A sewer robot hangs from a hoist by a hooked bail, and this lug joins the middle of the bail's 16 mm round crossbar to a D shackle. The shackle has an 8 mm pin, a 16 mm gap and round ears of 17 mm diameter that must clear the bar. On the hoist the bail leans 6° forward; for the robot to hang level, the pin must then lie 3.5 mm behind the bar's axis, within 2 mm. The pull is 1,400 N straight up, and the lug is rinsed with sewage water. Build 40 a year.

The ears and the bar together need 8.5 + 8 = 16.5 mm between their axes. I put the eye 16 mm above the bar and 6 mm behind it, measured square to the bail, which is 17.1 mm. Leaning 6° forward, the eye then lies 6 cos 6° − 16 sin 6° = 4.3 mm behind the bar, inside the tolerance.

The outline is two rounds, 15 mm in radius about the bar and 11 about the eye, joined by straight flanks. It is laser-cut from 15 mm plate, which fills the shackle's gap with 0.5 mm to spare on each side, so the pull stays central. The metal beside the eye carries 1,400 N over 2 × 6.75 × 15 mm, only 7 MPa, so the gap sets the thickness, not the strength.

The plate is 304, which resists sewage and welds to the bar. The 16.3 mm hole slides over the bar before welding. The shackle's ears pass only 0.6 mm from the bar and 0.5 mm from the plate, so a weld all round the bar would foul them. Weld each face with a 3 mm fillet round the side away from the eye, and leave the bar bare for 45° to each side of the line to the eye.

The model, in CadQuery:

```python
"""Bail lug, lying flat: the bar's axis is z, x points behind it and y up along the bail."""

import math
import cadquery as cq

BAR_D = 16
LUG_T = 15
LUG_EYE = (6, 16)


def polar(r, angle):
    return r * math.cos(math.radians(angle)), r * math.sin(math.radians(angle))


def belted(a, ra, b, rb):
    """Two circles and the web between their outer tangents."""
    heading = math.degrees(math.atan2(b[1] - a[1], b[0] - a[0]))
    spread = math.degrees(math.acos((ra - rb) / math.dist(a, b)))

    def on(centre, r, turn):
        x, y = polar(r, heading + turn)
        return centre[0] + x, centre[1] + y

    return (
        cq.Workplane("XY")
        .moveTo(*on(a, ra, spread))
        .threePointArc(on(a, ra, 180), on(a, ra, -spread))
        .lineTo(*on(b, rb, -spread))
        .threePointArc(on(b, rb, 0), on(b, rb, spread))
        .close()
    )


result = (
    belted((0, 0), 15, LUG_EYE, 11)
    .extrude(LUG_T)
    .cut(cq.Workplane("XY").circle(BAR_D / 2 + 0.15).extrude(LUG_T))
    .cut(cq.Workplane("XY").center(*LUG_EYE).circle(4.25).extrude(LUG_T))
)
```
